A sheet-metal service door, 432 mm wide and 585 mm high, is held shut at the top by a single lock in the middle, while foam all round its edge pushes it outward. It needs something across it near the lock to keep the skin from bowing. From the lock's centre, the nut inside the door takes up a 12.7 mm radius. The lock's cam sweeps 33 mm behind the door's outer face. The skin is 1.5 mm thick, and the folds at the door's sides leave 426 mm of flat inside. The door is stainless and lives in washed lobbies; 500 a year.

One lock against a seal on every side makes the skin bow about its middle, so the stiffness has to run across the full width. An angle does that with little metal. It is 1.5 mm 304, like the door it is welded to, laser cut and folded once.

The 15 mm leg lies on the skin. The 20 mm leg stands off it and does the work: 1.5 × 20³ / 12 = 1,000 mm⁴ on its own, against about 4 mm⁴ for a 15 mm strip of skin.

It is 426 mm long, so its ends stop where the door's side folds begin. Set 15 mm above the lock's centre, it clears the nut by about 2 mm. It ends 21.5 mm behind the door's face, so the cam passes 11.5 mm behind it.

The model, in FreeCAD:

```python
"""Door rib.

x runs across the door from its middle, y inward from the skin's inner face (1.5 mm behind the door's outer face),
z up from a line 15 mm above the lock's centre.
"""

import math

import FreeCAD as App
import Part
from FreeCAD import Vector

WIDTH = 520
SHEET = 1.5
BEND = 2 * SHEET  # outer radius of a fold in this sheet
POST = 42
LIP = 15
RIM = 20
SEAM = 2
BAY = WIDTH - 2 * POST

half = BAY / 2 - SEAM - BEND
outer = BEND - BEND * math.sqrt(0.5)  # middle of the fold's outer arc, in y and z
inner = BEND - (BEND - SHEET) * math.sqrt(0.5)  # middle of its inner arc

profile = Part.Wire([
    Part.Arc(Vector(-half, 0, BEND), Vector(-half, outer, outer), Vector(-half, BEND, 0)).toShape(),
    Part.makeLine(Vector(-half, BEND, 0), Vector(-half, RIM, 0)),
    Part.makeLine(Vector(-half, RIM, 0), Vector(-half, RIM, SHEET)),
    Part.makeLine(Vector(-half, RIM, SHEET), Vector(-half, BEND, SHEET)),
    Part.Arc(Vector(-half, BEND, SHEET), Vector(-half, inner, inner), Vector(-half, SHEET, BEND)).toShape(),
    Part.makeLine(Vector(-half, SHEET, BEND), Vector(-half, SHEET, LIP)),
    Part.makeLine(Vector(-half, SHEET, LIP), Vector(-half, 0, LIP)),
    Part.makeLine(Vector(-half, 0, LIP), Vector(-half, 0, BEND)),
])
rib = Part.Face(profile).extrude(Vector(2 * half, 0, 0))

result = rib
Part.show(result)
```
